Please close the wiring space at the back of a servo motor to IP54. The cover comes off whenever a dealer changes the power cable.

z = 0 is the joint, rearward negative. The motor's rim there is 105 outside and 98 inside, with four M4 threads on a 112 circle at 45°, 135°, 225° and 315°. A flat rubber ring of the same 105 × 98, 1.5 thick, seals it and wants about a fifth of squeeze.

Inside, the shaft's tail turns on the axis and reaches z −39.5; the resolver round it is 48.5 across. A power connector, 21 wide and 10 high, is centred 37 below the axis and ends at z −25. A 9 mm power cable and a 5 mm signal cable leave rearward through M16 × 1.5 and M12 × 1.5 glands with 8 mm of thread, up to 25 tall. Keep power and signals apart. With glands, stay within 95 of the joint. We need 3,000 a year.

A thin cup with lugs and bosses suits die casting at this volume, so it is A380 with 3 mm walls.

It is 45 deep, which puts the inner floor at z −42, 2.5 behind the turning tail. The side tapers by 10°; it leaves the die easily and still clears the power connector's corners.

The rubber ring lies in a seat 1.2 deep, and four lugs meet the motor metal to metal. The ring is therefore always squeezed from 1.5 to 1.2, however hard the screws are tightened.

Gland bosses stand 5 proud of the 3 mm floor and give the 8 mm that the threads need. The M16 lies 30 below the axis, near the connector. The M12 lies 24 to the side, so signals leave apart from the phases. With 25 mm glands the whole ends 75 behind the joint.

CAD program (CadQuery, mm):

```python
"""Rear cover. Closes the wiring space. Its four lugs seat on the motor at z = 0, so that the rubber ring in its seat is squeezed by a fifth"""

from math import acos, atan2, cos, degrees, hypot, radians, sin, tan
import cadquery as cq

DRAFT = 2
CORNERS = (45, 135, 225, 315)
M4 = (4.5, 3.3, 8.6, 10)
CAP_D, CAP_BORE_D, CAP_L, CAP_WALL, CAP_TAPER, CAP_FLANGE_T = 105, 98, 45, 3, 10, 5
CAP_CIRCLE, CAP_LUG_R = 112, 4.8
GASKET_SET_T = 1.2
GASKET_SEAT_D = 105.4
GLAND_BOSS_H = 5
POWER_GLAND, SIGNAL_GLAND = (16, 22, 30, 270), (12, 18, 24, 180)  # thread, boss, radius, angle


def slope(angle):
    return tan(radians(angle))


def polar(radius, angle):
    return radius * cos(radians(angle)), radius * sin(radians(angle))


def on_circle(diameter, angles):
    return [polar(diameter / 2, angle) for angle in angles]


def lugged(z, inset=0, blend=3):
    """The flange's outline at z: a circle with lugs that are blended into it, all moved inward by inset."""
    rim_r, lug_r, blend_r = CAP_D / 2 - inset, CAP_LUG_R - inset, blend + inset
    lug_x = CAP_CIRCLE / 2
    to_rim, to_lug = rim_r + blend_r, lug_r + blend_r  # from the blend's centre

    # Angles from a lug's middle to the two ends of its blend
    rim_angle = degrees(acos((to_rim**2 + lug_x**2 - to_lug**2) / (2 * to_rim * lug_x)))
    blend_x, blend_y = polar(to_rim, rim_angle)
    x = lug_x + (blend_x - lug_x) * lug_r / to_lug
    y = blend_y * lug_r / to_lug
    lug_end_r, lug_angle = hypot(x, y), degrees(atan2(y, x))

    wire = cq.Workplane("XY", origin=(0, 0, z)).moveTo(*polar(rim_r, CORNERS[-1] + rim_angle))
    for angle in CORNERS:
        wire = (
            wire.threePointArc(polar(rim_r, angle - 45), polar(rim_r, angle - rim_angle))
            .tangentArcPoint(polar(lug_end_r, angle - lug_angle), relative=False)
            .tangentArcPoint(polar(lug_end_r, angle + lug_angle), relative=False)
            .tangentArcPoint(polar(rim_r, angle + rim_angle), relative=False)
        )
    return wire.close().val()


def cap_blank():
    """The rear cover without its holes."""
    mouth_r = CAP_BORE_D / 2
    flange = cq.Solid.makeLoft([lugged(-CAP_FLANGE_T, CAP_FLANGE_T * slope(DRAFT)), lugged(0)], True)
    body = (
        cq.Workplane("XY", origin=(0, 0, -1))
        .circle(mouth_r + CAP_WALL - slope(CAP_TAPER))
        .extrude(1 - CAP_L, taper=CAP_TAPER)
        .faces("<Z")
        .edges()
        .fillet(3)
    )
    cap = cq.Workplane(obj=flange).union(body)
    for _, boss, radius, angle in (POWER_GLAND, SIGNAL_GLAND):
        x, y = polar(radius, angle)
        gland = (
            cq.Workplane("XY", origin=(x, y, -CAP_L - GLAND_BOSS_H))
            .circle(boss / 2)
            .extrude(GLAND_BOSS_H + 1, taper=-3)
        )
        cap = cap.union(gland).edges(cq.selectors.NearestToPointSelector((x, y, -CAP_L))).fillet(0.6)
    cavity = (
        cq.Workplane("XY")
        .circle(mouth_r)
        .extrude(CAP_WALL - CAP_L, taper=CAP_TAPER)
        .faces("<Z")
        .edges()
        .fillet(1.5)
    )
    return cap.cut(cavity)


cap = (
    cap_blank()
    .cut(cq.Workplane("XY").circle(GASKET_SEAT_D / 2).extrude(GASKET_SET_T, both=True))
    .cut(cq.Workplane("XY").pushPoints(on_circle(CAP_CIRCLE, CORNERS)).circle(M4[0] / 2).extrude(-CAP_FLANGE_T))
)
for thread, _, radius, angle in (POWER_GLAND, SIGNAL_GLAND):
    cap = cap.cut(
        cq.Workplane("XY", origin=(*polar(radius, angle), -CAP_L - GLAND_BOSS_H))
        .circle(thread / 2)
        .extrude(GLAND_BOSS_H + CAP_WALL)
    )

result = cap
```
